Design the seat for one end of the fixed front idler axle in a mower's track beam.

- The beam's side plate has a 26 mm hole on the axle's line. An M16 cap screw with a 24 mm head passes through it, bears on this part and draws the axle's end against the part's other face.
- From side plate to axle end there are 14.7 mm, of which 2 mm are for shims.
- Two level slots in the side plate, 66 × 12 mm, are free for joining the part. They are centred 45 mm behind the axle, one 50 mm above it and one 65 mm below.
- The beam's side plate ends 53 mm ahead of the axle, 110 mm below it and 88 mm above it. Its front corners are rounded, 95 mm below and 50 mm above.
- Track tension puts up to 13.2 kN on each axle end, mostly rearward.
- Mud and water. 200 a year.

The gap less the shims is 12.7 mm, a stock plate thickness, so the part is a flat pad laser cut from S355 with no machined face.

It is 123 mm long and 145 mm high, which covers both slots of the side plate. Plug welds through them hold the pad and leave its inner face clean for the idler.

The hole is 17.5 mm for the M16 screw. The screw's head sits on the pad inside the 26 mm hole, so it clamps pad, shims and axle without squeezing the beam's sides together. If the clamped joint slips, the screw bears on the pad with 13,200/(16 × 12.7) = 65 MPa.

Ahead of the hole 19 mm of steel remain. The front corners are rounded, 45 mm below and 25 mm above, to stay inside the beam's rounded end.

CAD program (CadQuery, mm):

```python
"""Idler pad, drawn in side view: x forward, y up. The origin lies on the ground, 595 mm behind the axle and 190 mm below it."""

import cadquery as cq

T13 = 12.7
CLEAR = {3: 3.4, 4: 4.5, 5: 5.5, 6: 6.6, 8: 9, 10: 11, 12: 13.5, 16: 17.5, 20: 21}  # clearance holes
CARCASS = 25
LUG_H = 35
TRACK_FLOOR = LUG_H + CARCASS
IDLER_R = 130
IDLER_XS = (-605, 595)
IDLER_Z = TRACK_FLOOR + IDLER_R
RAIL_ZS = (125, 240)


x = IDLER_XS[1]
pad = (
    cq.Workplane("XY", origin=(x - 95, RAIL_ZS[0] - 15, 0))
    .box(95 + 28, RAIL_ZS[1] - RAIL_ZS[0] + 2 * 15, T13, centered=False)
    .edges("|Z").edges("<X").fillet(8)
    .edges("|Z").edges(">X").edges("<Y").fillet(45)
    .edges("|Z").edges(">X").edges(">Y").fillet(25)
    .faces(">Z").workplane(origin=(x, IDLER_Z, 0))
    .hole(CLEAR[16])
)

result = pad
```
